- What it does: closes a drone's folding rear arm from below, forms its lower pivot and a short foot, and helps to keep the arm on the hull.
- Two per drone, one on each side: 200,000 a year. The two arms are mirror images.
- Datum: hinge axis at x = y = 0, the finished arm's underside at z = 0, rotor axis at x = 76, floor at z = -12.
- Arm: 9 mm wide; its open face lies at z = 4.1 as far as x = 20 and at z = 1 from x = 24. Round pod at the rotor, 18.2 mm outside, 14.8 mm inside. Bosses for 1.4 mm screws at x = 28 and 59 end at z = 2.4. Bore at the root 4.8 mm.
- Hull: a 5.2 mm socket from z = 3 down to z = 1, then a 1 mm floor with a 3.5 mm hole. Below it a 5.4 mm recess, 1.5 mm deep, opens downward.
- Hull, beside the pivot: a detent spring from z = 5.2 to 11.2, whose bump stands 3.9 mm from the hinge axis until the arm, going in from above, pushes it aside. Two stops meet the arm's flanks, 4.4 mm from its centreline.
- Frame: closes over the arm's root from above. Its ear, from z = 11.5 to 13.8, has a 5.6 mm bore for the arm's own upper journal and lies 0.1 mm above the root.
- The arm turns 112 degrees by hand and must not lift out.
- 8 N upward on the foot.

Everything on this piece lies on the arm's centreline, so one shape fits the left and the right arm and one ABS mould makes all 200,000.

The pivot does two jobs. A 5 mm journal, 2 mm long, runs in the hull's socket and takes the side load. Below it a 3.2 mm stub passes through the hull's floor and ends 0.1 mm beyond it. A flanged 1.7 mm screw tightens against the stub's end, not against the hull, so the arm turns freely, and the screw keeps it on the hull until the frame closes over it. From then on the frame's ear takes the lift. The screw could not take 8 N: its pull reaches the arm through the plate, whose first screw is at x = 28, and at the end of the slope, x = 24, that gives 8 × 24 / (8.6 × 0.79² / 6) = 215 MPa, where ABS yields at about 40. The foot is 76 mm out, so 8 N also tips the arm: the ear and the socket, 10.6 mm apart, each hold it with 8 × 76 / 10.6 = 57 N sideways. Even at the journal's lower end, 3 mm below the arm's bore, that bends the spigot's foot, with a section modulus of 9.5 mm³, to only 57 × 3 / 9.5 = 18 MPa.

The plate is 1 mm thick, 0.8 mm on its slope, and stays high until x = 20, which leaves room for the hull under the arm's root. A 4.6 mm spigot in the arm's bore passes the pivot's load to the arm.

The foot stands on the rotor axis, right under the motor. It tapers from 6 mm to about 4.5 mm, with a rounded end, and is hollow from above so that it does not sink. The pod's lip and two sunk screws hold the outer end.

The model, in CadQuery:

```python
"""Foot cover."""

import math
import cadquery as cq

RIB_DRAFT = 0.6
PILOT = 1.35
SMALL_CLEAR = 1.6
REAR_HINGE = (22, 36, 12)
ARM = 76  # hinge to rotor
COVER = 1.0
NECK_LOW = 3.1
REAR_KNEE = (20, 24)
LOWER_JOURNAL = 5
LOWER_LONG = 2
WIRE_BORE = 4.8
STUB = 3.2
STUB_LONG = 1.2
LEAD_IN = 0.35  # on the journals and in their bores
PLAY = 0.2  # on the diameter of moulded running fits
HEEL = 8.4  # the cover's round end; the cover stays clear of the stops, and its chamfer pushes the spring aside as the arm goes in
POD = 18.2
POD_WALL = 1.7  # the pod's wall around the cover's lip
COVER_SCREWS, COVER_CUP = (28, 59), 2.4
FOOT, FOOT_TAPER = 6, 3.5


def tan(degrees):
    return math.tan(math.radians(degrees))


def peg(x, y, z0, z1, d, draft=RIB_DRAFT):
    """A round boss or hole, d across at z0, that narrows toward z1."""
    high, foot, way = abs(z1 - z0), cq.Vector(x, y, z0), cq.Vector(0, 0, z1 - z0)
    if draft:
        return cq.Solid.makeCone(d / 2, d / 2 - high * tan(draft), high, foot, way)
    return cq.Solid.makeCylinder(d / 2, high, foot, way)


def underside(knee, z, start, end):
    """The side view of the arm's underside, raised by z."""
    return [(start, NECK_LOW + z), (knee[0], NECK_LOW + z), (knee[1], z), (end, z)]


def make_foot_cover():
    piece = (
        cq.Workplane("XZ")
        .polyline(underside(REAR_KNEE, 0, 0, ARM) + underside(REAR_KNEE, COVER, 0, ARM)[::-1])
        .close()
        .extrude(HEEL / 2 + 0.1, both=True)
        .union(peg(0, 0, NECK_LOW + COVER / 2, NECK_LOW + COVER, HEEL, 0))
        .union(peg(0, 0, NECK_LOW + COVER / 2, NECK_LOW, HEEL, 40))
        .union(peg(ARM, 0, 0, COVER, POD, 0))
        .union(peg(0, 0, NECK_LOW + 0.1, NECK_LOW - LOWER_LONG, LOWER_JOURNAL, 0))
        .union(peg(0, 0, NECK_LOW + 0.5, NECK_LOW + COVER + 1.5, WIRE_BORE - PLAY))
    )
    for x in COVER_SCREWS:
        piece = piece.union(peg(x, 0, 0.5, COVER_CUP, 5.2, 3))

    # lip in the pod
    lip = (
        cq.Workplane("XY", origin=(ARM, 0, COVER))
        .circle(POD / 2 - POD_WALL - 0.15)
        .circle(POD / 2 - POD_WALL - 1.05)
        .extrude(0.9)
    )
    piece = piece.union(lip)

    piece = piece.union(peg(ARM, 0, 0.1, -REAR_HINGE[2], FOOT, FOOT_TAPER)).edges("<Z").fillet(0.6)
    journal_end = cq.selectors.NearestToPointSelector((0, 0, NECK_LOW - LOWER_LONG))
    piece = piece.edges(journal_end).chamfer(LEAD_IN)

    end = NECK_LOW - LOWER_LONG - STUB_LONG
    piece = piece.union(peg(0, 0, NECK_LOW - 1, end + 0.3, STUB, 0)).union(peg(0, 0, end + 0.3, end, STUB, 40))

    # The hollows of the journal and of the foot; the journal takes the pivot screw.
    piece = piece.cut(peg(0, 0, NECK_LOW + 3, end, PILOT + 0.05, 0.5))
    piece = piece.cut(peg(ARM, 0, COVER + 1, 1.6 - REAR_HINGE[2], FOOT - 2.1, FOOT_TAPER))
    for x in COVER_SCREWS:
        piece = piece.cut(peg(x, 0, -0.1, COVER_CUP - COVER, 3.1, 0)).cut(peg(x, 0, 0, 3, SMALL_CLEAR, 0))
    return piece


result = make_foot_cover()
```
